Top slice of a mannequin's thigh, level, 68 mm below the hip axis; one per leg, 20 a year. Origin: the thigh bone's inner face, on the hip axis seen from above; x outward, y to the back.

The bone is 20 mm square here, x = 0 to 20, with a 2.5 mm strip on its inner face that is slid in afterwards. The slice must first pass over a knee drum 64 mm across. An 8 mm upright comb stands out from the bone's outer face to x = 63 and carries the slice, notched 8 mm deep. Sheet can be 5% too thick.

When the figure sits, the thigh swings up 90 degrees. A wide pelvis slice then lies 62.5 mm above the hip axis, and narrower ones, reaching 66 mm forward at the body's mid-plane (x = -94), lie beside the inner front corner. The back edge points down, at a seat 82 mm below the hip axis. Keep clear of all three. The rest should look like a thigh, between 130 and 160 mm wide. Its edge may be knocked with 50 N.

Sitting decides the front. Once the thigh is level, the front edge points upward, so I cut it off at y = -56 and keep 6.5 mm under the wide pelvis slice. The inner front corner is drawn rounder than the outer one, to pass the narrower slices. Elsewhere it is a full oval, from x = -68 to 76 and back to y = 76, which stays 6 mm off the seat.

The window is 65 mm front to back, which lets the knee drum through. Across the bone it is snug: 0.15 mm at the outer face and 0.45 mm behind the strip, so the strip still slides in. The bone can then take twist from the slice.

From the window a slot, 8.48 mm wide, runs out to x = 55 and meets the comb's notch, where it is cemented. Two bays beside the bone lighten the slice, with 8 mm corner radii because it bends most there.

It is laser-cut from 5 mm acrylic. Turned over, it fits the other leg.

The model, in build123d:

```python
"""Thigh slice 1."""

import math
from collections import namedtuple
from build123d import *

SHEET, GAP, SLOT_SHARE = 5, 15, 1.06
STOUT_SHEET = 8  # the comb's thickness: its blade stands free above this slice, and bears 18 MPa when its edge is pushed with 50 N
PITCH = SHEET + GAP
NOTCH = 8  # a slice sits this deep in its comb
BAY_ROUND = 8  # a thigh slice's window ends round where the slice bends most
EASE = 4  # radius of a round relief at a window's corner, which this slice does without
GIB = 2.5
BONE_FIT, GIB_FIT = 0.15, 0.45  # a slice's play at the bone's outer face, and behind the gib, which slides in over the coat
EDGE = 0.4  # lead-in of every fitted hole
REAMER_ROOM = 0.7  # a blind hole is drilled this much deeper than it is reamed
SUNK = 0.2  # countersunk heads lie this far under the face
BONE = 20
Limb = namedtuple("Limb", "name first face depth window rows oval relief edge tongue screws clips sensor sheet eased", defaults=(SHEET, ()))
THIGH_LIMB = Limb(
    "Thigh", 68, BONE, BONE, (-32.5, 32.5, 22),
    [(4, -3, 74), (4, -2, 72), (4, -5, 72), (4, -7, 71), (3, -8, 71), (3, -9, 70), (2, -8, 69), (1, -8, 67), (0, -7, 65), (-1, -7, 63), (-2, -6, 62), (-3, -5, 60), (-4, -3, 58)],
    1.1, {1: (-56, None), 13: (None, 52)},
    [(-49, 30), (-42, 48), (-19, 60), (25, 64), (118, 62), (192, 59), (267, 52), (315, 47)], (80, 296), (138, 238), (98, 258), None, STOUT_SHEET)
LIMB_FULLNESS = 2.15
GROIN_FULLNESS = 2.5  # the top thigh slice is rounder at its inner front corner, which passes the pelvis when the figure sits
THREAD_PITCH = {2.5: 0.45, 3: 0.5, 4: 0.7, 5: 0.8, 6: 1, 8: 1, 12: 1.75}  # M8 is the fine one
TAP_DRILL = {2.5: 2.05, 3: 2.5, 4: 3.3, 5: 4.2, 6: 5, 8: 7, 12: 10.2}
CLEARANCE = {2.5: 2.9, 3: 3.4, 4: 4.5, 5: 5.5, 6: 6.6}
UP, DOWN = (0, 0, 1), (0, 0, -1)
LOW = (Align.CENTER, Align.CENTER, Align.MIN)


def countersink(screw):
    """Diameter of the 90 degree countersink for an ISO 10642 head."""
    return 2.24 * screw + 2 * SUNK


def drilled_size(hole):
    """Diameter and full depth that the drill leaves, ahead of a tap or reamer."""
    if hole.kind == "tapped":
        return TAP_DRILL[hole.d], hole.depth + (0 if hole.through else 2 * THREAD_PITCH[hole.d])
    if hole.kind == "reamed":
        return round(hole.d - 0.2, 1), hole.depth + (0 if hole.through else REAMER_ROOM)
    return CLEARANCE[hole.d] if hole.kind == "sunk" else hole.d, hole.depth


def drill(holes):
    """Cuts the holes into the part that is being built."""
    for hole in holes:
        with Locations(Plane(hole.at, z_dir=hole.along)):
            d, depth = drilled_size(hole)
            Cylinder(d / 2, depth, align=LOW, mode=Mode.SUBTRACT)
            if hole.kind in ("tapped", "reamed"):
                Cylinder(hole.d / 2, hole.depth, align=LOW, mode=Mode.SUBTRACT)
            if hole.kind in ("reamed", "bored"):
                Cone(hole.d / 2 + EDGE, hole.d / 2, EDGE, align=LOW, mode=Mode.SUBTRACT)
            if hole.kind == "sunk":
                Cone(countersink(hole.d) / 2, d / 2, (countersink(hole.d) - d) / 2, align=LOW, mode=Mode.SUBTRACT)


def polar(radius, angle, z=0, x=0, side=1):
    return x + radius * math.cos(math.radians(angle)), side * radius * math.sin(math.radians(angle)), z


def between(rows, x):
    """The second column of the rows at x, on straight lines between them."""
    (x0, y0), (x1, y1) = next(((a, b) for a, b in zip(rows, rows[1:]) if x <= b[0]), rows[-2:])
    return y0 + (y1 - y0) * (x - x0) / (x1 - x0)


def box_2d(x0, x1, y0, y1, mode=Mode.ADD, corner=0):
    with Locations(((x0 + x1) / 2, (y0 + y1) / 2)):
        if corner:
            RectangleRounded(abs(x1 - x0), abs(y1 - y0), corner, mode=mode)
        else:
            Rectangle(abs(x1 - x0), abs(y1 - y0), mode=mode)


def oval(x0, x1, y0, y1, middle=0, front=2, back=2, corner=None):
    """Four conics, widest at y = middle. A fullness of 2 is an ellipse; 4 is nearly square. corner: another fullness at x0, y0."""
    centre = (x0 + x1) / 2
    with BuildSketch() as sketch:
        with BuildLine():
            for x, y, fullness in ((x0, y0, corner or front), (x1, y0, front), (x0, y1, back), (x1, y1, back)):
                shoulder = 2 ** (-1 / fullness)
                Bezier((x, middle), (x, y), (centre, y), weights=[1, (2 * shoulder - 1) / (2 - 2 * shoulder), 1])
        make_face()
    return sketch.sketch


def ease_corner(x, y, angle):
    """Cuts a round relief through a window's corner at x, y; the angle points into the window."""
    with Locations(Vector(x, y) + polar(EASE, angle)):
        Circle(EASE, mode=Mode.SUBTRACT)


def raise_2d(sketch, z0, z1, mode=Mode.ADD):
    extrude(Pos(0, 0, z0) * sketch, abs(z1 - z0), dir=UP if z1 > z0 else DOWN, mode=mode)


def level(limb, n):
    return limb.first + (n - 1) * PITCH


def plate(sketch, holes=(), thickness=SHEET):
    with BuildPart() as part:
        raise_2d(sketch, 0, thickness)
        drill(holes)
    return part.part


def root(limb, n):
    """How far out the slice's slot and the comb's notch meet."""
    return round(between(limb.edge, level(limb, n))) - NOTCH


n = 1
limb = THIGH_LIMB
n = n

x, y, radius = limb.rows[n - 1]
a = round(radius / limb.oval ** (1 / 3))
b = round(a * limb.oval)
front, back = limb.relief.get(n, (None, None))
groin = GROIN_FULLNESS if limb is THIGH_LIMB and n == 1 else None
with BuildSketch() as sketch:
    add(oval(x - a, x + a, front or y - b, back or y + b, y, 4 if front else LIMB_FULLNESS, 4 if back else LIMB_FULLNESS, groin))
    inner, (ahead, behind, bay) = limb.face - limb.depth - GIB - GIB_FIT, limb.window
    box_2d(inner, limb.face + BONE_FIT, ahead, behind, Mode.SUBTRACT, 1)
    for edge in (ahead, behind) if bay else ():
        box_2d(inner - bay, limb.face + BAY_ROUND, math.copysign(BONE / 2 + 1, edge), edge, Mode.SUBTRACT, BAY_ROUND)
    if n in limb.eased:
        ease_corner(limb.face + BONE_FIT, ahead if front else behind, 135 if front else -135)
    box_2d(limb.face, root(limb, n), -limb.sheet * SLOT_SHARE / 2, limb.sheet * SLOT_SHARE / 2, Mode.SUBTRACT)

result = plate(sketch.sketch)
```
